On the outside of a clear cabinet wall, this part covers the openings for the controls and holds the control housing, which hangs on the inside. Positions are from the gas inlet's axis, towards the cabinet's front and upwards.

- Two posts from the housing end flush with the wall's outer face, with M3 threads, at 114 forwards and 19.5 below, and at 11 forwards and 5.5 above. They pull inwards against a squeezed foam pad.
- Buttons of 5.5 mm diameter, at 88.5 and 102 forwards and 9 below, stand 2.5 proud of the wall and travel 1.
- The power socket's mouth is flush with the wall, at 61 forwards and 9 below. The plug's body is 12 mm across.
- The inlet stem is 11.8 mm in diameter.
- Wall openings are up to 13 mm wide.
- Room: a strip 121 forwards; the cabinet's top edge 21 above.
- 300 a year; washed with detergent.

The buttons limit the thickness: they stand 2.5 mm proud and travel 1, so anything over 1.5 mm would bury them when pressed. I use 1 mm stainless sheet, which stays stiff enough to hold the housing and leaves a pressed button half a millimetre proud.

The plate is 139 x 40 mm with 1.5 mm corners. It ends 1 mm short of the strip in front and reaches past every opening in the wall.

The holes are 7.2 mm for the buttons, 12.2 for the plug's body so that it can reach the socket, 13 for the stem and 3.2 for the M3 screws. The screws clamp the plate on the posts' ends, so tightening them does not crush the wall.

It is flat, so laser cutting and tumbling finish the shape, and dark paint hides the openings behind it.

CAD program (OpenSCAD, mm):

```openscad
// Face plate, drawn about its middle: x towards the cabinet's back, y up, z out from the wall.
// PLATE_FRONT and the listed places count x back from the cabinet's front face, and y up from the plate's mid-height.
// The inlet's axis, the brief's datum, is at [50.5, 7] on the plate as drawn.

$fn = 96;

M3_CLOSE = 3.2;
CORNER_R = 1.5;
PLATE_FRONT = 26;
PLATE_L = 139;
PLATE_H = 40;
PLATE_T = 1;
BUTTONS = [[44, -2], [57.5, -2]];
SOCKET = [85, -2];
INLET = [146, 7];
BOX_SCREWS = [[32, -12.5], [135, 12.5]];
BUTTON_HOLE = 7.2;
PLUG_HOLE = 12.2;
INLET_ROOM = 13;

// A flat piece about its middle; each of holes is [diameter, places].
module plate(length, width, t, holes, corner = 0) {
    linear_extrude(t)
        difference() {
            offset(r = corner)
                square([length - 2 * corner, width - 2 * corner], center = true);
            for (hole = holes, place = hole[1])
                translate(place)
                    circle(d = hole[0]);
        }
}

function shifted(places, dx, dy) = [for (p = places) p + [dx, dy]];

holes = [
    [BUTTON_HOLE, BUTTONS],
    [PLUG_HOLE, [SOCKET]],
    [INLET_ROOM, [INLET]],
    [M3_CLOSE, BOX_SCREWS]
];

plate(PLATE_L, PLATE_H, PLATE_T,
      [for (h = holes) [h[0], shifted(h[1], -PLATE_FRONT - PLATE_L / 2, 0)]],
      corner = CORNER_R);
```
